This is the rotating outer shell of a drone's motor: it holds the magnets and drives the propeller. We need 400 a year.

Datum is the top face of the shaft's flange, z up. The flange is 49 mm across, with four M5 threads on a 38 mm circle and a 16 mm spigot. A propeller hub 62 mm across sits above, held by the same screws. Its two arms, 24 mm wide and midway between screws, reach 62 mm from the axis. The magnet ring is 197 mm outside, weighs 340 g and lies from z -42 to -28; it is bonded in. Windings reach z -23, and a fixed centre tube 40 mm wide reaches z -15. A fixed rim, 200 mm across, ends at z -66 and must not be touched.

It turns at up to 3,700 rpm with 26 N m. Cooling air comes in from below and has to leave near the top. Half the motors hang upside down in the rain.

Magnets and shaft must run true to each other, so their seats are turned at one chucking, in 6061-T6.

The skirt is 200 mm outside and ends at z -65, 1 mm above the fixed rim. Its wall is 1.45 mm at the magnets and 2.2 mm above, and the step between is their stop. At 3,700 rpm the magnets load the skirt with 0.34 x 387² x 0.096 / 2π = 780 N of hoop tension. On 20 mm² that is 39 MPa, even if nothing else held them.

The centre is 3 mm thick and flat for flange and hub; the roof thins toward the rim to save mass. A disc cutter opens twelve 6 mm high air outlets under the roof, with about 30 mm of skirt between them. Four 3 mm holes through the roof drain a hanging motor.

CAD program (build123d, mm):

```python
"""Bell. The flange's top face, the datum, lies at z = 165 here."""

from build123d import *

CLEAR = {3: 3.4, 4: 4.5, 5: 5.5, 6: 6.6, 8: 9}
LEAD_IN = 0.5
WEEP_D, BELL_WEEP_PCD = 3, 80
MOTOR_D = 200
FIT = 0.05
STATOR_Z = 124
STACK = 12
MAGNET_D = 197
MAGNET_H = 14
MAGNET_Z = STATOR_Z + (STACK - MAGNET_H) / 2
BELL_Z, BELL_EDGE, BELL_TOP, BELL_FLAT_D, BELL_ROOF, BELL_SEAT_T = 100, 163, 168, 64, 1.6, 3
OUTLETS, OUTLET_Z, OUTLET_H, OUTLET_CUTTER, OUTLET_DEPTH = 12, 150, 6, 32, 5
SPIGOT_D = 16
HUB_PCD = 38
UP = (Align.CENTER, Align.CENTER, Align.MIN)


def polar(r, angle, w=0):
    """The point r along a ray at that angle, and w to its left."""
    p = Vector(r, w).rotate(Axis.Z, angle)
    return (p.X, p.Y)


def square_on(circle):
    return [polar(circle / 2, 45 + 90 * k) for k in range(4)]


def section(points):
    """The half section, of (radius, z), of a round piece."""
    with BuildSketch(Plane.XZ) as half:
        with BuildLine():
            Polyline(*points, close=True)
        make_face()
    return half.sketch


RIM = MOTOR_D / 2
BELL_SEAT, BELL_BORE_R = BELL_TOP - BELL_SEAT_T, MAGNET_D / 2 + FIT
BELL_OUTSIDE = [(BELL_FLAT_D / 2, BELL_TOP), (RIM - 1, BELL_EDGE), (RIM, BELL_EDGE - 1), (RIM, BELL_Z)]
BELL_INSIDE = [(BELL_BORE_R + 0.3, BELL_Z), (BELL_BORE_R, BELL_Z + LEAD_IN), (BELL_BORE_R, MAGNET_Z + MAGNET_H), (RIM - 2.2, MAGNET_Z + MAGNET_H), (RIM - 2.2, BELL_EDGE - BELL_ROOF),
               (RIM / 2, BELL_SEAT), (SPIGOT_D / 2, BELL_SEAT)]
OUTLET_R = RIM + OUTLET_CUTTER / 2 - OUTLET_DEPTH

with BuildPart() as bell:
    revolve(section(BELL_OUTSIDE + BELL_INSIDE + [(SPIGOT_D / 2, BELL_TOP)]), Axis.Z)
    with Locations((0, 0, OUTLET_Z)):
        with PolarLocations(OUTLET_R, OUTLETS):
            Cylinder(OUTLET_CUTTER / 2, OUTLET_H, align=UP, mode=Mode.SUBTRACT)
    with Locations([(x, y, BELL_TOP) for x, y in square_on(HUB_PCD)]):
        Hole(CLEAR[5] / 2, BELL_SEAT_T)
    with Locations(square_on(BELL_WEEP_PCD)):
        Hole(WEEP_D / 2)

result = bell.part
```
